Each side of a pool cleaner needs a plate that bears two brush rollers, a belt drive and one handle pivot. Datum: robot centre on the floor; x along, to the right as seen from outside; z up, y outward; mm.

- Chassis: end face y 156, screws (±62, 20.5), (±127, 109.5).
- Roller bushes: Ø25, keyed, at (±151, 50), y 156 to 170.8.
- Motor boss: Ø31 through (0, 44).
- Idler sleeves: bore 10.15, at (±39.5, 44), y 171 to 189, 24 V-grooves underneath; 300 N sideways at y 179.
- Cover: round-ended, R32 about the roller axes, rim y 169; screws (±92, 59), seat y 184.
- Handle cap: 6.9 mm seats at (±47, 171.35), screwed at y 168.9; 200 N lift.
- Handle pin: Ø8 at (0, 181), end y 161. On the left plate it swings 5° each way about the right pivot, and a 2 mm wire, hooked round the cap's posts at y 166.15, holds it in three places.
- M12 socket, or a sensor on the other side: (-21, 109), face y 177; 2 mm hole 12 below its middle, for the cord of the socket's cap.
- Foam blocks: 42 × 65, centred x ±83.5, tops z 147.
- Shell grips the top edge, y 155.8 to 163.8.
- The belt space floods and must drain.
- 40,000 yearly.

So many posts on one plate call for a moulding, and the idlers' load calls for a stiff one: PP with 30% glass, which hardly takes up water.

On the idler's 10 mm post, 300 N acts 8 mm above the root. Cored to 4.5 mm there, it sees 300 × 8 / 94 = 26 MPa; the 3 mm roof under it is to be tested. V-ribs round its foot lock the sleeve.

The inner face is flat and takes the sprue. From it rises a 2.5 mm web with a 7.5 mm rim, and ribs stiffen it between the posts. Two upright ribs on each side, and a level one across the plate, also form the pockets for the foam.

Round the belt, a drum wall carries a lip that centres the cover. It is open below to drain, with four vents at the top for the air. Thick posts are cored from behind, so that they don't sink; only the handle cap's two, 10.6 mm thick, have just their screw holes, and may sink a little on the inner face, where nothing bears on it. Everything draws along y, without slides.

The part in CadQuery (millimetres):

```python
"""Side plate. Here y is up and z outward: the brief's z and y."""

import math
import cadquery as cq

BOTH = (1, -1)
WALL = 2.5
DRAFT = 1.0
LEAST = 0.5  # draft of bores and journals
BOSS_D = 7.5
PILOT_D = 2.7
CLEAR_D = 3.9
PORT_X = 21
PORT_Z = 109
BRIDGE_X, BRIDGE_Z = 52, 205
PIVOT_Z = 181
PIVOT_PIN_L = 45
PIVOT_HEAD_Y = 206
PIVOT_Y = 175.4  # where the right pin bears
TRACK_POST_X, TRACK_POST_D, TRACK_POST_Y = 47, 6.8, 168.9
DETENT_D, DETENT_Y, DETENT_DROP = 2, 166.15, 5.2  # a wire under the handle's pin, hooked round the posts
DETENT_HOOK_R = (TRACK_POST_D + DETENT_D) / 2 + 0.05
TRACK_POSTS = [(s * TRACK_POST_X, PIVOT_Z - DETENT_DROP - DETENT_HOOK_R) for s in BOTH]
AXLE_X, AXLE_Z = 151, 50
BUSH_D = 25
PLATE_Y, PLATE_RIM = 156, 7.5
PLATE_RIB_XS, PLATE_RIB_Z, PLATE_RIB_T = (62, 105), 148, 1.8  # upright ribs, and the level one that crosses them
DRUM_R, DRUM_RIBS, SEAM = 31, 36, 1.2  # the seam is a groove between drum and cover
COVER_R = 32
COVER_Y0 = 169
COVER_SCREW = (92, 59)
COVER_POST_Y = 184
DRUM_VENT_XS, DRUM_VENT_W = (-125, -40, 40, 125), 14  # let the air out of the belt's housing, under the shell
PORT_Y = 177  # top of the tower for socket or sensor
TETHER_D = 1.2
TETHER_R = 12
DRIVE_Z = 44
PULLEY_Y = 171
IDLER_POST = (39.5, 44)
IDLER_POST_D = 10
IDLER_POST_Y = 188.5
ECCENTRIC_D = 21
SERRATIONS = 24  # under the idler's eccentric sleeve, which its screw draws into them
FLOOR_Z = 14
CHASSIS_TOP = 188
CHASSIS_LINE = [(97.5, FLOOR_Z), (98.8, 75), (122, 101), (143.4, 108.5), (144.8, CHASSIS_TOP)]  # outside, round the roller
CHASSIS_SCREWS = [(62, 20.5), (127, 109.5)]
SEAL_BOSS_D = 31
Z = cq.Vector(0, 0, 1)


def tan(degrees):
    return math.tan(math.radians(degrees))


def polar(r, degrees, about=(0, 0)):
    return (about[0] + r * math.cos(math.radians(degrees)), about[1] + r * math.sin(math.radians(degrees)))


def group(shapes):
    """Several shapes on one stack, to be joined or cut in one go."""
    return cq.Workplane().newObject(shapes)


def pin(at, d, length, draft=0.0, way=Z):
    """A boss or hole of diameter d at its foot, which narrows by the draft."""
    at = cq.Vector(*at)
    if draft:
        return cq.Solid.makeCone(d / 2, d / 2 - length * tan(draft), length, at, way)
    return cq.Solid.makeCylinder(d / 2, length, at, way)


def pad(at, width, depth, length, draft=0.0):
    """A rib or block, which narrows from its foot by the draft."""
    return cq.Workplane(origin=at).rect(width, depth).extrude(length, taper=draft).val()


def pocket(outline, length, draft=DRAFT):
    """A space from the outline along z, which narrows by the draft, or widens if that is negative."""
    start = outline.val()
    end = start.offset2D(-abs(length) * tan(draft), "intersection")[0]
    return cq.Solid.makeLoft([start, end.translate(cq.Vector(0, 0, length))])


def block(at, width, depth):
    """The outline of a rectangular pocket."""
    return cq.Workplane(origin=at).rect(width, depth)


def reach(y):
    """All that lies nearer to the far pivot than the place y on the handle's axis."""
    return cq.Workplane("XZ", origin=(0, PIVOT_Z, -PIVOT_Y)).circle(PIVOT_Y + y).extrude(60, both=True).val()


def stadium(z, r):
    """A round-ended outline over both axles."""
    return (
        cq.Workplane(origin=(0, AXLE_Z, z))
        .moveTo(-AXLE_X, -r)
        .lineTo(AXLE_X, -r)
        .threePointArc((AXLE_X + r, 0), (AXLE_X, r))
        .lineTo(-AXLE_X, r)
        .threePointArc((-AXLE_X - r, 0), (-AXLE_X, -r))
        .close()
    )


def plate_outline(inset, z=PLATE_Y):
    x = CHASSIS_LINE[-1][0] - inset
    half = [(x, AXLE_Z), (x, CHASSIS_TOP - 4 - inset), (x - 8, CHASSIS_TOP + 4 - inset), (BRIDGE_X + 6, BRIDGE_Z - inset)]
    return cq.Workplane(origin=(0, 0, z)).polyline(half + [(-u, v) for u, v in half[::-1]]).close()


def plate_screws():
    return [(s * x, h) for x, h in CHASSIS_SCREWS for s in BOTH]


def bush_key(at, grow=0.0):
    return pad((at[0], at[1] + BUSH_D / 2, PLATE_Y), 3 + grow, 2.6 + grow, 10 + grow, LEAST)


def serrations(at):
    """A ring of V-ribs round an idler's post."""
    r, half = IDLER_POST_D / 2 + 0.7, 0.65
    rib = cq.Workplane("YZ", origin=(r, 0, PULLEY_Y)).polyline([(-half, 0), (half, 0), (0, half)]).close().extrude(2)
    return [rib.rotate((0, 0, 0), (0, 0, 1), 360 * k / SERRATIONS).translate((*at, 0)).val() for k in range(SERRATIONS)]


web, axles, port = PLATE_Y + WALL, [(s * AXLE_X, AXLE_Z) for s in BOTH], (-PORT_X, PORT_Z)

# web with its rim
plate = plate_outline(0).extrude(PLATE_RIM, taper=DRAFT)
plate = plate.cut(pocket(plate_outline(2.1, PLATE_Y + PLATE_RIM), WALL - PLATE_RIM))
plate = plate.union(group([
    stadium(PLATE_Y, DRUM_R).extrude(COVER_Y0 - SEAM - PLATE_Y, taper=DRAFT).val(),
    pad((0, (FLOOR_Z + AXLE_Z) / 2, PLATE_Y), 2 * CHASSIS_LINE[0][0], AXLE_Z - FLOOR_Z, WALL),
]))
plate = plate.union(stadium(COVER_Y0 - SEAM, COVER_R - WALL - 0.28).extrude(SEAM + 2, taper=DRAFT))  # lip that centres the cover
plate = plate.cut(pocket(stadium(COVER_Y0 + 2, DRUM_R - 3.3), web - COVER_Y0 - 2))
plate = plate.cut(pocket(block((0, FLOOR_Z + 5, web), 190, 14), 14, -DRAFT))  # open below, to drain
plate = plate.cut(group([pocket(block((x, AXLE_Z + DRUM_R - 2, web + WALL), DRUM_VENT_W, 8), 12, -DRAFT) for x in DRUM_VENT_XS]))
plate = plate.union(group([
    pin((*polar(DRUM_R - 0.6, 90 - s * k * 360 / DRUM_RIBS, (s * AXLE_X, AXLE_Z)), PLATE_Y), 3, 10.5, 6.5)  # tapering ribs on the drums
    for s in BOTH for k in range(1, DRUM_RIBS // 2 + 1)
]))
plate = plate.union(group(
    [pad((s * x, 138, web), PLATE_RIB_T, 115 - x / 6, 5, DRAFT) for s in BOTH for x in PLATE_RIB_XS]
    + [pad((0, PLATE_RIB_Z, web), 2 * CHASSIS_LINE[-1][0] - 2, PLATE_RIB_T, 5, DRAFT)]
))

for s, axle in zip(BOTH, axles):
    plate = plate.union(group([
        pin((*axle, web), BUSH_D + 6, PULLEY_Y - 0.4 - web, DRAFT),
        pad((axle[0], AXLE_Z + 20, web), 7, 15, 10, DRAFT),
    ]))
    plate = plate.union(group([
        pad((*axle, web), 1.8, 2 * DRUM_R - 5, 8, DRAFT),
        pad((*axle, web), 2 * DRUM_R - 5, 1.8, 8, DRAFT),
    ]))
    plate = plate.cut(group([
        pin((*axle, PLATE_Y), BUSH_D - 0.06, 16, LEAST),
        bush_key(axle, 0.2),
        pocket(block((axle[0], AXLE_Z + 22, web + 10), 3, 8), -10),
    ]))
    idler, post = (s * IDLER_POST[0], IDLER_POST[1]), (s * COVER_SCREW[0], COVER_SCREW[1])
    plate = plate.union(group([
        pin((*idler, web), ECCENTRIC_D + 9, PULLEY_Y - web, DRAFT),
        pin((*idler, PULLEY_Y), IDLER_POST_D, IDLER_POST_Y - PULLEY_Y, LEAST),
        *serrations(idler),
        pin((*post, web), BOSS_D + 2.4, COVER_POST_Y - web, 1.5),
    ]))
    plate = plate.cut(group([
        pin((*idler, PLATE_Y), ECCENTRIC_D + 4, PULLEY_Y - PLATE_Y - 3, DRAFT),
        pin((*idler, PULLEY_Y - 3), IDLER_POST_D - 5.5, 7, DRAFT),
        pin((*idler, IDLER_POST_Y), PILOT_D, 11.5, way=-Z),
    ]))
    plate = plate.cut(group([
        pin((*post, COVER_POST_Y), PILOT_D, 12, way=-Z),
        pin((*post, PLATE_Y), 5, COVER_POST_Y - PLATE_Y - 14, DRAFT),
    ]))

for x, h in TRACK_POSTS:  # posts for the cap that carries the handle
    plate = plate.union(group([
        pin((x, h, web), TRACK_POST_D + 3.8, DETENT_Y - DETENT_D / 2 - web, DRAFT),
        pin((x, h, TRACK_POST_Y), TRACK_POST_D - 0.07, 5, -LEAST, -Z),
        pad((x, (PLATE_RIB_Z + BRIDGE_Z) / 2 - 0.5, web), PLATE_RIB_T, BRIDGE_Z - PLATE_RIB_Z - 1, 5, DRAFT),
    ]))
    plate = plate.cut(pin((x, h, TRACK_POST_Y), PILOT_D, 11.4, way=-Z))

# the pivot pin's end runs along it
plate = plate.union(group([pad((0, PIVOT_Z, web), 60, 3, 3, DRAFT).intersect(reach(PIVOT_HEAD_Y - PIVOT_PIN_L - 0.4))]))
plate = plate.union(group([pad((0, (AXLE_Z + DRUM_R + PIVOT_Z - 16) / 2, web), 2.2, PIVOT_Z - 12 - AXLE_Z - DRUM_R, 10, DRAFT)]))

# tower for socket or sensor
plate = plate.union(pin((*port, web), 35, PORT_Y - web, 2))
plate = plate.cut(group([
    pin((*port, PLATE_Y), 30, PORT_Y - WALL - PLATE_Y, 2),
    pin((*port, PORT_Y - 3), 12.3, 4),
    pin((port[0], PORT_Z - TETHER_R, PORT_Y - 3), TETHER_D + 0.8, 4),
]))
plate = plate.cut(group(
    [pin((*p, PLATE_Y), CLEAR_D, WALL) for p in plate_screws()] + [pin((0, DRIVE_Z, PLATE_Y), SEAL_BOSS_D + 0.2, WALL)]
))

result = plate
```
